A drone's speed controller gets hot in 10 s bursts and needs something to soak up the heat. This part lies under the board. Origin at the board's middle, y along the line of flight, sizes in mm.

It rests on four hexagon spacers, 5 high and 5.5 across flats, on a 30.5 square, with M3 screws through them; the screws can spare 3 for its thickness there. Below the spacers is the deck.

Two soft pads bring the heat down onto it, at x 4.5 to 17.5 on both sides and y -24.5 to 24.5. Solder joints on the board begin 28 forward and 26 aft of the middle. The motor leads are soldered into 1.6 holes along both sides, 19 out from the middle. The board's underside is 2.9 above this part.

About 275 J reaches it in a burst, and it should warm by no more than 30 K. Air blows through in flight. 2,000 a year.

In 10 s mass counts more than surface, and between bursts surface counts. A finned aluminium section gives both. Every cut across it is the same, so it is an extrusion in 6063, sawn to length and drilled with four 3.2 mm holes.

The plate is 37 x 50 mm, just larger than the two soft pads, and 1.5 mm thick. Its long edges reach 0.3 mm under the holes of the motor leads, so the wire ends and solder there must be trimmed to 1 mm below the board, which leaves 1.9 mm of air. Nine fins, 1 mm thick and 4.3 mm high, hang below it along the line of flight. They stop 0.7 mm above the deck, and fill only the middle 23 mm, because the spacers stand on both sides.

The section is 94 mm², so the part weighs 94 x 50 x 0.0027 = 12.7 g and takes 11.4 J for each kelvin. The burst's 275 J then warms it by 24 K.

The part in FreeCAD (millimetres):

```python
"""Heat sink."""

import math

import FreeCAD as App
import Part
from FreeCAD import Vector

M3_CLEAR = 3.2
STACK_PITCH = 30.5
ROTORS = {  # side, end, sense seen from above (1 is anticlockwise), angle of one blade
    "rear right": (-1, 1, -1, 1.5), "front right": (-1, -1, 1, 92), "front left": (1, -1, -1, 98.5), "rear left": (1, 1, 1, 62)}
SINK_W, SINK_L, SINK_T, FINS, FIN_T, FIN_H, FIN_PITCH, FIN_R = 37, 50, 1.5, 9, 1, 4.3, 2.75, 0.4  # the fins hang under the speed controller, along the line of flight
CORNERS = [(side, end) for side, end, _, _ in ROTORS.values()]


def four(x, y):
    return [(side * x, end * y) for side, end in CORNERS]


def square(pitch, y=0):
    return [(u, y + v) for u, v in four(pitch / 2, pitch / 2)]


def rounded(corners, y=0):
    """A face through corners (x, z, radius)."""
    points = [Vector(x, y, z) for x, z, _ in corners]
    arcs = []
    for i, (_, _, radius) in enumerate(corners):
        p = points[i]
        to_last = (points[i - 1] - p).normalize()
        to_next = (points[(i + 1) % len(points)] - p).normalize()
        half = to_last.getAngle(to_next) / 2
        setback = radius / math.tan(half)
        middle = p + (to_last + to_next).normalize() * (radius / math.sin(half) - radius)
        arcs.append((p + to_last * setback, middle, p + to_next * setback))
    edges = []
    for i, (start, middle, end) in enumerate(arcs):
        edges.append(Part.Arc(start, middle, end).toShape())
        edges.append(Part.LineSegment(end, arcs[(i + 1) % len(arcs)][0]).toShape())
    return Part.Face(Part.Wire(edges))


def sink_section():
    """Corners (x, z, radius); z = 0 is the face that the fins hang from."""
    fins = [((k - (FINS - 1) / 2) * FIN_PITCH + side * FIN_T / 2, z) for k in range(FINS) for side, z in ((-1, 0), (-1, -FIN_H), (1, -FIN_H), (1, 0))]
    return [(x, z, FIN_R) for x, z in [(-SINK_W / 2, SINK_T), (-SINK_W / 2, 0), *fins, (SINK_W / 2, 0), (SINK_W / 2, SINK_T)]]


sink = rounded(sink_section(), -SINK_L / 2).extrude(Vector(0, SINK_L, 0))
holes = [Part.makeCylinder(M3_CLEAR / 2, SINK_T + 2, Vector(x, y, -1)) for x, y in square(STACK_PITCH)]
sink = sink.cut(holes)

result = sink
Part.show(result)
```
